- Joins two folding propeller blades to a drone's motor.
- Datum: the motor's end face, z = 0, on the shaft's axis; the hub extends away from it.
- The shaft stands out 3 mm, 6.03 mm across, with an M3 thread in its end. Two more M3 threads are at (±6.5, 0).
- Blade pivots at (0, ±20). Each blade has an eye 19 mm across and 4.5 mm thick with a 6.2 mm bore, a 0.5 mm washer on each side, and a neck 15 mm wide.
- A cover plate closes the far side, held by M3 screws on the five axes.
- Each blade folds at least 90° both ways.
- Load: 0.9 kN outward per blade at 4,600 rpm, once or more each flight.
- Outdoors, wet. 400 a year.

Each pivot has to hold 0.9 kN. I mill the posts from the solid in 7075-T6, together with the 4 mm web that carries them. A post is 5.94 mm across with an M3 thread inside. If the cover plate gave no help, the pull at 2.75 mm height would bend its root to 0.9 kN × 2.75 / 19 mm³ = 130 MPa, about a quarter of the alloy's yield.

Posts and centre boss are 5.5 mm high, which is the blade and its two washers. The boss is 20 mm across. It clears the blade eyes by 0.5 mm, carries the cover plate's clamp force, and stops a blade's neck at about 119°.

A 6.2 mm recess, 3.5 mm deep, centres the hub on the shaft. All the posts are cut in one setting; the part is then turned over to face off the grip and cut the recess. Anodising keeps the wet off.

CAD program (build123d, mm):

```python
"""Propeller hub."""

from build123d import *

M3 = 3
M3_CLEAR = 3.4
PIVOT_R = 20
HUB_SCREW_R = 6.5
HUB_W = 20
HUB_T = 4
HUB_POST_H = 5.5
HUB_PILOT_D = 6.2
HUB_PILOT_L = 3.5
HUB_TAP = 7.5
PIVOT_D = 6
PIVOT_POST_D = PIVOT_D - 0.06


def discs(d, on=0, at=((0, 0),), bore=0):
    with BuildSketch(on if isinstance(on, Plane) else Plane.XY.offset(on)) as sketch:
        with Locations(*at):
            Circle(d / 2)
            if bore:
                Circle(bore / 2, mode=Mode.SUBTRACT)
    return sketch.sketch


def plates(w, h, on=0, at=((0, 0),), radius=0):
    with BuildSketch(on if isinstance(on, Plane) else Plane.XY.offset(on)) as sketch:
        with Locations(*at):
            if radius >= min(w, h) / 2:
                SlotOverall(max(w, h), min(w, h), rotation=0 if w > h else 90)
            elif radius:
                RectangleRounded(w, h, radius)
            else:
                Rectangle(w, h)
    return sketch.sketch


CUT = Mode.SUBTRACT
HUB_SCREWS, PIVOTS = [(HUB_SCREW_R, 0), (-HUB_SCREW_R, 0)], [(0, PIVOT_R), (0, -PIVOT_R)]
PLATE_SCREWS = [*HUB_SCREWS, (0, 0)]  # the middle one goes into the shaft and keeps the bell on it


def hub_plan():
    return plates(HUB_W, 2 * PIVOT_R + HUB_W, radius=HUB_W)


with BuildPart() as hub:
    extrude(hub_plan(), -HUB_T)
    extrude(discs(HUB_W, -HUB_T), -HUB_POST_H)
    extrude(discs(PIVOT_POST_D, -HUB_T, PIVOTS), -HUB_POST_H)
    extrude(discs(HUB_PILOT_D), -HUB_PILOT_L, mode=CUT)
    extrude(discs(M3, -HUB_T - HUB_POST_H, PIVOTS), HUB_TAP, mode=CUT)
    with Locations(*PLATE_SCREWS):
        Hole(M3_CLEAR / 2)
    with Locations(*PIVOTS):
        Hole(1.25)

result = hub.part
```
